This panel closes the right side of a beach robot, against rain and salt; 30 a year. In mm, x runs forward, y out from the middle, z up from the ground. It sits on M6 nuts at z 345, y 388, x -554, -236, 240 and 370, above a track reaching z 275. It joins the nose panel's edge (x 702, y 257; M6 at x 683, z 395 and 495) and the rear panel's (x -700, y 400; M6 at x -681, z 400 and 550). A 10 mm lid gasket lies at y 508, z 578. Three latches pull at z 582, x 320, 57 and -430. The front corner holds a 120 mm lamp, an M30 sensor and a 22 mm stop button, at 133, 33 and 243 from the nose edge; the rear corner holds another button. A 70 mm fan blows out at x -290, z 450. Ahead of x 420 a moving guard swings out to y 464.

The panel has to keep weather out and carries fittings but no frame load, so 2 mm 5052 aluminium is enough, and it stands salt well under paint. At 30 a year I cut it by laser and fold it, which means building the shape from flat facets: a wall, two corner facets, and a floor over the track.

A 25 mm chine between wall and floor stiffens the long lower edge. Its corners, where three facets meet, can't be folded shut, so they are welded before coating. The top edge folds inward by 22 mm to give the gasket a flat seat. At each end a 30 mm return flange lies against its neighbour's, so the M6 screws pass through both.

The floor is cut back to y 478 ahead of x 420, which leaves 14 mm to the swinging guard. The lamp gets a 121 mm hole, the sensor 30.5, the buttons 22.3, and the fan a 76 mm opening with four screw holes.

The rear chine slants back from x -649 to x -674. A floor that ended straight at x -649 would leave a gap up to 25 mm wide open to the sand and water that the track throws up, so the floor runs back along that chine to x -672 and is welded to it. There it stops 1.6 mm short of the rear panel's own chine. Silicone fills the joint between the two panels, which is about 5 mm wide at most.

The gasket seals only the wall and ends 30 mm short of each corner: from there on, and above both corner facets, it leaves a 2 mm gap to the rims of the lid and front cover. So I have a rubber strip 2 mm thick and 18 mm wide glued inside the top edge of each corner facet. It stands 8 mm above that edge, which covers the gap and laps the rim's inside by 6 mm. Between each strip and the gasket's end, 6 mm foam covers the rest of the seat and touches the rim's inside.

CAD program (build123d, mm):

```python
"""Right side panel. Here y points to the robot's left, so the panel lies at negative y."""

import math
from build123d import *

SKIN = 2  # aluminium covers
PLATE = 5
TUBE = 40
CLEAR = {3: 3.4, 4: 4.5, 5: 5.5, 6: 6.6, 8: 9, 10: 11, 12: 13.5}
BODY_Y = 520
NOSE_X, NOSE_Y, CORNER_X = 702, 257, 630
TAIL_X, TAIL_Y, TAIL_CORNER_X = -700, 400, -668
WALL_Z, WALL_TOP, CHINE = 370, 578, 25
FLOOR_Z = WALL_Z - CHINE
FLOOR_Y, FLOOR_END = 376, 420  # the floor over each track
FLOOR_REAR = -672  # clear of the rear panel's chine
RETURN = 30  # flanges between the panels
SEAM = 2  # up to the rims; above the corner facets a glued rubber strip closes it
LEDGE_W = 20
LEDGE_END = 30
LEDGE_Y = BODY_Y - SKIN - LEDGE_W / 2
SEAM_Z = WALL_TOP + SEAM
LIP = 17
EAVE_Z = SEAM_Z + LIP
ROOF_Z = 700
ROOF_FRONT = 498
HINGE_X = 225
LID_GAP = 3
LID_LEDGE, COVER_LEDGE = (TAIL_CORNER_X + LEDGE_END, HINGE_X - LID_GAP), (HINGE_X + LID_GAP, CORNER_X - LEDGE_END)
NOSE_FALL = (ROOF_Z - EAVE_Z) / (CORNER_X - ROOF_FRONT)
NOSE_EAVE = ROOF_Z - NOSE_FALL * (NOSE_X - ROOF_FRONT)
NOSE_TOP = NOSE_EAVE - LIP - SEAM
LAMP_BARREL = 120
LAMP_AT = 133
LAMP_Z = 446
SONAR_AT = 33
SONAR_Z = 441
STOP_AT, STOP_Z, TAIL_STOP_AT = 243, 516, 75
VENT_X = -290
VENT_Z = 450
FAN, FAN_HOLES = 70, 61.5
LONG_LATCH, SHORT_LATCH = 60, 45
LATCHES = ((320, LONG_LATCH), (57, LONG_LATCH), (-430, SHORT_LATCH))  # x and length
CHASSIS_Y = 363
CHASSIS_OUT = CHASSIS_Y + PLATE
RAIL_Y, PANEL_SCREWS, FLOOR_SCREWS = CHASSIS_OUT + TUBE / 2, (-554, -236), (240, 370)
X, Y, Z = Vector(1, 0, 0), Vector(0, 1, 0), Vector(0, 0, 1)
CUT = Mode.SUBTRACT
DOWN = (Align.CENTER, Align.CENTER, Align.MAX)


def facing(point, way, x_dir=None):
    """A place at point whose z points that way."""
    way = Vector(way).normalized()
    return Location(Plane(point, x_dir=x_dir or (Y if abs(way.X) > 0.99 else X - way * way.X), z_dir=way))


def polar(centre, radius, degrees):
    return centre[0] + radius * math.cos(math.radians(degrees)), centre[1] + radius * math.sin(math.radians(degrees))


def on_line(a, b, s, off=0):
    """The point s from a toward b, and off to the left of that way."""
    heading = math.degrees(math.atan2(b[1] - a[1], b[0] - a[0]))
    return polar(polar(a, s, heading), off, heading + 90)


def on_facet(s, distance, z, tail=False):
    """A place on a corner facet, that far from its inner edge."""
    a, b = ((TAIL_X, TAIL_Y), (TAIL_CORNER_X, BODY_Y)) if tail else ((NOSE_X, NOSE_Y), (CORNER_X, BODY_Y))
    x, y = on_line(a, b, distance)
    out = Vector(b[1] - a[1], s * (a[0] - b[0]), 0) * (-1 if tail else 1)
    return facing((x, s * y, z), out, Z.cross(out))


FAN_SCREWS = [(a * FAN_HOLES / 2, b * FAN_HOLES / 2) for a in (-1, 1) for b in (-1, 1)]


def panel_screws(s, tail):
    """Through the return flange of the nose or rear panel into that of a side panel."""
    x, y = (TAIL_X + 19, TAIL_Y) if tail else (NOSE_X - 19, NOSE_Y)
    return [facing((x, s * (y - SKIN), z), -s * Y) for z in ((400, 550) if tail else (395, 495))]


def latch_place(s, x):
    """Where the bail bears on its hook; the place's x points up."""
    return facing((x, s * BODY_Y, SEAM_Z + 2), s * Y, Z)


def latch_rivets(size):
    return [Pos(-size * k, 0, 1) for k in (0.49, 0.79)]


def pierce(d, places, depth=12):
    """Holes down the z of each place."""
    with Locations(*[p * Pos(0, 0, 1) for p in places]):
        Cylinder(d / 2, depth + 1, align=DOWN, mode=CUT)


def folded(t, out, facets, radius=None, beside=()):
    """Bent sheet, t thick. facets: (parent's index, corners) of its face toward out, the first with no parent; each is bent
    from its parent along their common edge. Facets that only meet, or meet one of beside, get an open corner to weld."""
    radius = radius or t
    rings, normals = [], []
    edges = lambda ring: list(zip(ring, ring[1:] + ring[:1]))
    shares = lambda ring, a, b: any((p - a).length + (q - b).length < 1e-6 for p, q in edges(ring))
    for parent, corners in [*facets, *[(-1, c) for c in beside]]:
        ring = [Vector(c) for c in corners]
        normal = sum((a.cross(b) for a, b in edges(ring)), Vector()).normalized()
        if normal.dot(Vector(out)) < 0 if parent is None else any(shares(r, a, b) for r in rings for a, b in edges(ring)):
            ring, normal = ring[::-1], -normal
        rings.append(ring)
        normals.append(normal)
    lines, bends = [], []
    for i, ring in enumerate(rings[:len(facets)]):
        inset = []
        for k, (a, b) in enumerate(edges(ring)):
            way, back = (b - a).normalized(), 0
            for j, other in enumerate(rings):
                if shares(other, b, a):
                    angle = normals[i].get_angle(normals[j])
                    convex = normals[i].cross(normals[j]).dot(way) > 0
                    bent = j < len(facets) and (facets[j][0] == i or facets[i][0] == j)
                    back = (radius * bent + t * convex) * math.tan(math.radians(angle / 2)) + 0.02 * (not bent)
                    if bent and i < j:
                        bends.append((i, k, j, next(m for m, p in enumerate(other) if (p - b).length < 1e-6), way, angle, convex))
            inset.append((a + normals[i].cross(way) * back, way))
        corners = [p + u * ((q - p).cross(v).dot(normals[i]) / u.cross(v).dot(normals[i])) for (p, u), (q, v) in zip(inset[-1:] + inset[:-1], inset)]
        lines.append([[a, b] for a, b in edges(corners)])
    solids, bent_edges = [], {e for i, k, j, m, *_ in bends for e in ((i, k), (j, m))}
    for i, k, j, m, way, angle, convex in bends:  # a bend runs where both facets have metal; their corners are relieved
        start, end = max(lines[i][k][0].dot(way), lines[j][m][1].dot(way)), min(lines[i][k][1].dot(way), lines[j][m][0].dot(way))
        meets = lambda turn: any((f, (e + d) % len(lines[f])) in bent_edges for f, e, d in ((i, k, turn), (j, m, -turn)))
        start, end = start + 0.6 * t * meets(-1), end - 0.6 * t * meets(1)
        for f, e, ends in ((i, k, (start, end)), (j, m, (end, start))):
            for n, s in enumerate(ends):
                shift, near = s - lines[f][e][n].dot(way), (e + 2 * n - 1) % len(lines[f])
                lines[f][e][n] += way * shift
                if abs(shift) > 1e-6 and (f, near) not in bent_edges:
                    edge = lines[f][near]
                    edge[1 - n] = lines[f][e][n] if abs(shift) < t / 2 else edge[1 - n] + (edge[n] - edge[1 - n]).normalized() * min(1.5 * abs(shift), 2.5 * t)
        a, b = lines[i][k]
        section = Face(Wire.make_polygon([a, b, b - normals[i] * t, a - normals[i] * t]))
        solids.append(Solid.revolve(section, angle, Axis(a - normals[i] * (radius + t) if convex else a + normals[i] * radius, way if convex else -way)))
    for line, normal in zip(lines, normals):
        points = [p for pair in line for p in pair]
        solids.append(Solid.extrude(Face(Wire.make_polygon([p for p, q in edges(points) if (p - q).length > 1e-5])), -normal * t))
    return solids[0].fuse(*solids[1:], tol=1e-5).clean() if len(solids) > 1 else solids[0]


s = -1

def chine(a, b, y):  # where the chine under the facet from a to b ends, at that y
    p, q = on_line(a, b, 0, CHINE), on_line(a, b, 1, CHINE)
    return p[0] + (q[0] - p[0]) * (y - p[1]) / (q[1] - p[1]), y, FLOOR_Z

nose, corner, tail_corner, tail = (NOSE_X, NOSE_Y), (CORNER_X, BODY_Y), (TAIL_CORNER_X, BODY_Y), (TAIL_X, TAIL_Y)
front, rear = chine(nose, corner, BODY_Y - CHINE), chine(tail_corner, tail, BODY_Y - CHINE)
ledge = LEDGE_Y - LEDGE_W / 2
facets = [
    (None, [(*tail_corner, WALL_TOP), (*corner, WALL_TOP), (*corner, WALL_Z), (*tail_corner, WALL_Z)]),
    (0, [(*tail_corner, WALL_TOP), (*corner, WALL_TOP), (COVER_LEDGE[1], ledge, WALL_TOP), (LID_LEDGE[0], ledge, WALL_TOP)]),
    (0, [(*tail_corner, WALL_Z), (*corner, WALL_Z), front, rear]),
    (2, [rear, front, (front[0], 478, FLOOR_Z), (FLOOR_END, 478, FLOOR_Z), (FLOOR_END, FLOOR_Y, FLOOR_Z),
         (FLOOR_REAR, FLOOR_Y, FLOOR_Z), (FLOOR_REAR, TAIL_Y, FLOOR_Z), chine(tail_corner, tail, TAIL_Y + 1)]),  # welded along the rear chine
    (0, [(*corner, WALL_TOP), (*nose, NOSE_TOP), (*nose, WALL_Z), (*corner, WALL_Z)]),
    (4, [(*corner, WALL_Z), (*nose, WALL_Z), chine(nose, corner, NOSE_Y + 1), front]),
    (4, [(*nose, NOSE_TOP), (*nose, WALL_Z), (NOSE_X - RETURN, NOSE_Y, WALL_Z + 10), (NOSE_X - RETURN, NOSE_Y, NOSE_TOP - 10)]),
    (0, [(*tail_corner, WALL_TOP), (*tail, WALL_TOP), (*tail, WALL_Z), (*tail_corner, WALL_Z)]),
    (7, [(*tail_corner, WALL_Z), (*tail, WALL_Z), chine(tail_corner, tail, TAIL_Y + 1), rear]),
    (7, [(*tail, WALL_TOP), (*tail, WALL_Z), (TAIL_X + RETURN, TAIL_Y, WALL_Z + 10), (TAIL_X + RETURN, TAIL_Y, WALL_TOP - 10)]),
]
with BuildPart() as panel:
    add(folded(SKIN, s * Y, [(parent, [(x, s * y, z) for x, y, z in corners]) for parent, corners in facets]))
    pierce(LAMP_BARREL + 1, [on_facet(s, LAMP_AT, LAMP_Z)], 3)
    pierce(30.5, [on_facet(s, SONAR_AT, SONAR_Z)], 3)
    pierce(22.3, [on_facet(s, STOP_AT, STOP_Z), on_facet(s, TAIL_STOP_AT, STOP_Z, True)], 3)
    pierce(CLEAR[6], panel_screws(s, False) + panel_screws(s, True), 5)
    pierce(CLEAR[6], [Pos(x, s * RAIL_Y, FLOOR_Z + SKIN) for x in PANEL_SCREWS + FLOOR_SCREWS])
    pierce(3.1, [latch_place(s, x) * p for x, size in LATCHES for p in latch_rivets(size)], 5)
    vent = facing((VENT_X, s * BODY_Y, VENT_Z), s * Y)
    pierce(101 if s > 0 else FAN + 6, [vent], 3)
    if s < 0:
        pierce(CLEAR[4], [vent * Pos(*p) for p in FAN_SCREWS], 3)

result = panel.part
```
